Wet soil builds up on a robot mower's rear tyres. This part knocks clods off the inner tyre of each pair from behind. Positions in mm from the ground under the rear axle's middle, x outward, y to the rear.
- Tyre: 400 across, axis at y 0, z 200, tread from x 248 to 348.
- Mounting: two round spacers, 16 across, end at y 200. Their M6 screws stand at x 143, z 234 and 274.
- It must never touch the tyre.
- A wedged clod can drag on it with 400 N along the tread, which is 80 N m at 200 mm.
- Grit, water and fertiliser.
- One for each side, 800 a year.

The clod drags mostly upward but also pulls the blade toward the wheel, and that decides the steel. At mid-blade, 83 mm above the axle, 400 N splits into 370 N up and 153 N forward.

The bar is 30 × 5 mm and overhangs 163 mm to the tyre's outer edge. With the clod there, its stress is 153 × 163 / 125 + 370 × 163 / 750, about 280 MPa. Mild steel, which yields at 235, would bend. Wear steel of 450 HB holds, and it also stands the grit.

The part is a flat laser-cut plate, powder-coated. A 60 mm wide foot takes the two screws, and the bar runs out to x 348, the tyre's outer edge. Its lower edge at z 268 stays 11 mm from the lugs, so thin mud passes and clods do not.

Being flat, the same plate turns over for the other side. It is 5 mm thick because the lugs are only 12 mm ahead of its lower edge. With the clod at the tyre's outer edge, a 3 mm bar alone would bend 153 × 163³ / (3 × 210,000 × 67.5), about 16 mm, and touch the tyre. At 5 mm the last figure is 312.5 and the bar bends about 3 mm, which leaves more than 8 mm for the give of the foot and its mounting. The frame's designer is asked for M6 × 40 screws, since 35 mm ones would end 2 mm short in the nuts. Contact is still to be tested.

CAD program (FreeCAD, mm):

```python
"""Scraper, drawn flat: x is the brief's x, y is its height z, and z is the thickness, which runs forward to the spacers' ends at the brief's y 200."""

import math
import FreeCAD as App
import Part
from FreeCAD import Vector

UP = Vector(0, 0, 1)
CLEAR = {3: 3.4, 4: 4.5, 5: 5.5, 6: 6.6, 8: 9, 10: 11, 12: 13}
SCRAPER = [(125, 216, 8), (185, 216, 8), (185, 268, 10), (348, 268, 8), (348, 298, 8), (125, 298, 8)]
SCRAPER_SCREWS, SCRAPER_HOLES = [(143, 234), (143, 274)], [(290, 283), (330, 283)]
SCRAPER_T = 5  # at 3, a clod at the tyre's outer edge would bend the bar into the lugs


def outline(points):
    """A face through (x, y, corner radius)."""
    spots, edges, corners = [Vector(x, y, 0) for x, y, r in points], [], []
    for k, (x, y, r) in enumerate(points):
        a = (spots[k - 1] - spots[k]).normalize()
        b = (spots[(k + 1) % len(spots)] - spots[k]).normalize()
        half = a.getAngle(b) / 2
        start, end = [spots[k] + v * (r / math.tan(half)) for v in (a, b)]
        middle = spots[k] + (a + b).normalize() * (r / math.sin(half) - r)
        corners.append((start, middle, end))
    for k, (start, middle, end) in enumerate(corners):
        edges.append(Part.LineSegment(corners[k - 1][2], start).toShape())
        edges.append(Part.Arc(start, middle, end).toShape())
    return Part.Face(Part.Wire(edges))


def pierced(spots, d, t):
    """Holes down through a sheet that lies on z = 0."""
    return [Part.makeCylinder(d / 2, t, Vector(x, y, 0)) for x, y in spots]


def plate(face, t, *holes):
    part = face.extrude(UP * t)
    for group in holes:
        part = part.cut(group)
    return part


result = plate(outline(SCRAPER), SCRAPER_T, pierced(SCRAPER_SCREWS, CLEAR[6], SCRAPER_T), pierced(SCRAPER_HOLES, 5, SCRAPER_T))
Part.show(result)
```
